- Rear end of an 80 mm motor spindle: it lets the cooling air in, holds the cable gland and is the lid of the connector's box.
- Datum: the sleeve's rear end, distances rearward unless noted.
- Sleeve: 80 mm outside, 77 mm bore.
- Box: a plastic cup, 55.6 mm across, with an O-ring for a 56 mm bore; the ring lies between 19.8 and 21.8 mm, the open mouth at 22.8 mm. A plastic disc, 73.6 mm across, sits near the datum.
- Live parts: the box's connector carries the motor's 220 V; the steel carrier is earthed.
- Fastening points: three M3 threads in a steel carrier, 17 mm ahead of the datum, on a 64 mm circle.
- Gland: M18 x 1.5, on the axis.
- Air: 8 l/s of suction; the passage after the fan is 550 mm².
- Fitters take it off to change the cable.
- Knocks, grit; 300 a year.

The cap gets knocked and carries a gland thread that is tightened again after each cable change, so it is metal: 6061 turned from bar, with the holes done on the mill, and anodised. Anodising insulates, and with it all over, nothing would surely earth this metal lid over 220 V contacts. So the floors of the three 6 mm counterbores are bare metal, masked or faced after anodising, and the screws earth the cap to the carrier. The three go in without threadlocker, which can insulate their threads, and go back so after each cable change; with 39 mm free between head and carrier, they stretch enough to stay tight.

A 76.9 mm spigot, 5 mm long, centres it in the sleeve. The inside is bored to 74 mm, which clears the disc. The end wall is 8 mm thick, and half of that is a recess of 56 mm that takes the box's O-ring; the other 4 mm carry the gland thread.

Air comes in round the recess through 21 holes of 7 mm. Together they open 808 mm², more than the 550 mm² further on, so the cap does not throttle the fan. They stand on a pitch of 24, and the three missing places take the screws.

Those are M3 x 45, sunk 5 mm into the wall. They reach 6 mm into the carrier, and taking out the three frees the cap.

The model, in build123d:

```python
"""Tail cap. Its shoulder, z = 0, bears on the sleeve; z points forward, so distances rearward are negative. Its recess is the lid of the terminal box."""

from math import cos, radians, sin
from build123d import *

CLEAR = {3: 3.4, 4: 4.5, 6: 6.6, 8: 9}
COUNTERBORE = {3: 6, 4: 8, 6: 11}
SLEEVE_D = 80
SLEEVE_BORE = 77
TAIL_L = 27
TAIL_ROUND = 2.5
GLAND_THREAD = 18
TAIL_SPIGOT_L, TAIL_BORE, TAIL_WALL, GLAND_WALL, BOX_SEAT_D = 5, 74, 8, 4, 56
INLETS, INLET_D, INLET_CIRCLE = 24, 7, 66  # places; three of them take the screws
TAIL_SCREWS = 3
TAIL_CIRCLE = 64
TAIL_SINK = 5
DOWN = (Align.CENTER, Align.CENTER, Align.MAX)


class Round(float):
    """Marks a corner of a section that is rounded rather than chamfered."""


def half_section(*corners):
    """The sketch of a round piece: corners (diameter, z), with a chamfer or a Round as third number."""
    with BuildSketch(Plane.XZ) as sketch:
        with BuildLine():
            Polyline(*[(d / 2, z) for d, z, *_ in corners], close=True)
        make_face()
        for d, z, size in (corner for corner in corners if len(corner) == 3):
            vertex = sketch.vertices().sort_by_distance((d / 2, z, 0))[0]
            (fillet if isinstance(size, Round) else chamfer)(vertex, float(size))
    return sketch.sketch


def drill(d, depth, lead=0):
    """A hole down from each current location, with a lead-in chamfer."""
    Cylinder(d / 2, depth, align=DOWN, mode=Mode.SUBTRACT)
    if lead:
        Cone(d / 2, d / 2 + lead, lead, align=DOWN, mode=Mode.SUBTRACT)


def counterbore(d, sink, depth):
    drill(CLEAR[d], depth)
    drill(COUNTERBORE[d], sink)


def underside(z):
    return Pos(0, 0, z) * Rot(180, 0, 0)


def circle(d, count, start=0):
    """Points of a hole circle."""
    return [(d / 2 * cos(radians(start + 360 * k / count)), d / 2 * sin(radians(start + 360 * k / count))) for k in range(count)]


def on_face(face, points):
    """Locations at these X, Y on a top or an underside."""
    return Locations(*[Pos(x, y) * face for x, y in points])


TAIL_HOLES = circle(TAIL_CIRCLE, TAIL_SCREWS)
INLET_HOLES = [hole for k, hole in enumerate(circle(INLET_CIRCLE, INLETS)) if k % (INLETS // TAIL_SCREWS)]

spigot, floor, recess = SLEEVE_BORE - 0.1, TAIL_WALL - TAIL_L, GLAND_WALL - TAIL_L
with BuildPart() as cap:
    revolve(half_section(
        (GLAND_THREAD, -TAIL_L), (SLEEVE_D, -TAIL_L, Round(TAIL_ROUND)), (SLEEVE_D, 0, 0.3), (spigot, 0), (spigot, TAIL_SPIGOT_L, 0.5), (TAIL_BORE, TAIL_SPIGOT_L, 0.5),
        (TAIL_BORE, floor), (BOX_SEAT_D, floor, 0.6), (BOX_SEAT_D, recess), (GLAND_THREAD, recess)), Axis.Z)
    with on_face(underside(-TAIL_L), INLET_HOLES):
        drill(INLET_D, TAIL_WALL)
    with on_face(underside(-TAIL_L), TAIL_HOLES):
        counterbore(3, TAIL_SINK, TAIL_WALL)  # floors bare of anodising: the screws, without threadlocker, earth the cap

result = cap.part
```
